The rear upright of a delivery robot has a white shell outside; this piece covers the side that faces the trays. From the robot's axis (y to the rear) and the floor: the shell has 242 mm inside radius, and its edges sweep in on a radius of 105 mm from x = ±121 at the deck to ±104 at 450 mm, then narrow to ±97 near its rounded top at 1,019 mm. Two frame profiles present flat faces at y = 203, and the trays end at y = 199. Tray brackets are clamped through the liner to the profiles by M5 screws at x = ±60, at 402, 569, 736 and 903 mm. Six bosses on the shell, tips also at y = 203, take 3.5 mm screws at x = ±80, at 551, 718 and 885 mm. A deck below ends at 392 mm. Food splashes and daily wiping; 600 a year.

The brackets clamp through this piece, so it must lie solid against the profiles. Sheet of 3 mm ABS fills the space from y = 200 to 203 and leaves 1 mm to the trays.

The rest is a shallow tub, at most about 41 mm deep, which suits thermoforming. The sides lean about 5 to 8 degrees and the crown about 24, so it releases from the form, and edges of 5 mm radius wipe clean. Textured sheet hides scratches from trays.

The router trims the rim to a radius of 241.2 mm, which follows the shell's curve with a gap of 0.8 mm, and cuts the foot 0.8 mm above the deck. Eight holes of 6.6 mm pass the M5 screws with room to spare, so the brackets set their own height and the liner does not. Six holes of 4.5 mm tie it to the shell's bosses, which keeps the long edges together.

CAD program (FreeCAD, mm):

```python
"""Rear liner."""

import math
import FreeCAD as App
import Part
from FreeCAD import Vector

WALL = 3  # all formed covers
SEAM = 0.8  # between covers
CLEAR = {3: 3.4, 4: 4.5, 5: 5.5, 6: 6.6, 8: 9, 10: 11}  # clearance holes, ISO 273 medium
TIER_R = 245
TIER_RIM = 344
UPRIGHT_FOOT = [(260, 280), (260, TIER_RIM), (106, TIER_RIM, 105)]
UPRIGHT_EDGE = [*UPRIGHT_FOOT, (96, 1019, 85)]
UPRIGHT_BOSS_X = 80
BOSS_DROP = 36
FRONT_Y = -178
REAR_Y = 200
LINER_FOOT = 392
LINER_EDGE_R = 5
LINER_BACK = [(FRONT_Y, 370), (FRONT_Y, 1010, 140), (-137, 1086, 170), (-70, 1126, 10), (-77, 1185)]
REAR_LINER_CROWN = (93, 999, 80)  # corner of its flat face
TRAY_COUNT, TRAY_Z, TRAY_PITCH = 4, 420, 167
CARRIER_T = 4
LEDGE_SCREW_DROP = 14
TRAY_LEVELS = [TRAY_Z + k * TRAY_PITCH for k in range(TRAY_COUNT)]
SLOT_X = 60


def pair(x, y=0):
    return [(x, y), (-x, y)]


def both(half):
    """A whole outline from its right half, listed from the bottom up."""
    return [*half, *[(-p[0], *p[1:]) for p in reversed(half) if p[0]]]


def moved_in(points, by):
    """The corners of an anticlockwise outline with all its sides moved in."""
    moved = []
    for k, p in enumerate(points):
        a, b, c = (Vector(q[0], q[1], 0) for q in (points[k - 1], p, points[(k + 1) % len(points)]))
        mean = (b - a).normalize() + (c - b).normalize()
        b = b + Vector(-mean.y, mean.x, 0) * (2 * by / mean.Length**2)
        moved.append((b.x, b.y, *p[2:]))
    return moved


def outline(points, y, inset=0):
    """The wire at y of an anticlockwise outline (x, z, corner radius), or of its parallel that lies inset further in."""
    points, corners = moved_in(points, inset), []
    for k, p in enumerate(points):
        a, b, c = (Vector(q[0], y, q[1]) for q in (points[k - 1], p, points[(k + 1) % len(points)]))
        u, v = (b - a).normalize(), (c - b).normalize()
        turn = math.atan2(v.cross(u).y, u.dot(v))
        r = p[2] - inset * math.copysign(1, turn) if len(p) > 2 else 0
        leg = r * math.tan(abs(turn) / 2)
        if r > 0:
            middle = b + (v - u).normalize() * (r * (1 / math.cos(turn / 2) - 1))
            corners.append((b - u * leg, middle, b + v * leg))
        else:
            corners.append((b,))
    edges = []
    for here, ahead in zip(corners, corners[1:] + corners[:1]):
        if len(here) > 1:
            edges.append(Part.Arc(*here).toShape())
        edges.append(Part.LineSegment(here[-1], ahead[0]).toShape())
    return Part.Wire(edges)


BOSS_LEVELS = [z - BOSS_DROP for z in TRAY_LEVELS[1:]]
UPRIGHT_BOSSES = [point for z in BOSS_LEVELS for point in pair(UPRIGHT_BOSS_X, z)]
LINER_SCREWS = [point for z in TRAY_LEVELS for point in pair(SLOT_X, z - CARRIER_T - LEDGE_SCREW_DROP)]


def rear_liner_body(inset=0):
    sections = [(TIER_R + 5, moved_in(both(UPRIGHT_EDGE), -1)), (REAR_Y - 5, moved_in(both([*UPRIGHT_FOOT, REAR_LINER_CROWN]), 4))]
    body = Part.makeLoft([outline(points, y, inset) for y, points in sections], True, True)
    back, foot = REAR_Y + inset, LINER_BACK[0][1] + inset
    body = body.common(Part.makeBox(800, 100, 800, Vector(-400, back, foot))).Solids[0]
    # all edges of the flat back but the lowest
    edges = [
        e for e in body.Edges
        if all(abs(v.Y - back) < 1e-3 for v in e.Vertexes) and e.CenterOfMass.z > foot + 1
    ]
    return body.makeFillet(LINER_EDGE_R - inset, edges)


REAR_RIM_R = TIER_R - WALL - SEAM

liner = rear_liner_body().cut(rear_liner_body(WALL))
liner = liner.common(Part.makeCylinder(REAR_RIM_R, 700, Vector(0, 0, LINER_FOOT + SEAM)))

holes = [
    Part.makeCylinder(CLEAR[size] / 2, 4 * WALL, Vector(x, REAR_Y - 2 * WALL, z), Vector(0, 1, 0))
    for size, points in ((6, LINER_SCREWS), (4, UPRIGHT_BOSSES))
    for x, z in points
]
liner = liner.cut(Part.makeCompound(holes))

result = liner
Part.show(result)
```
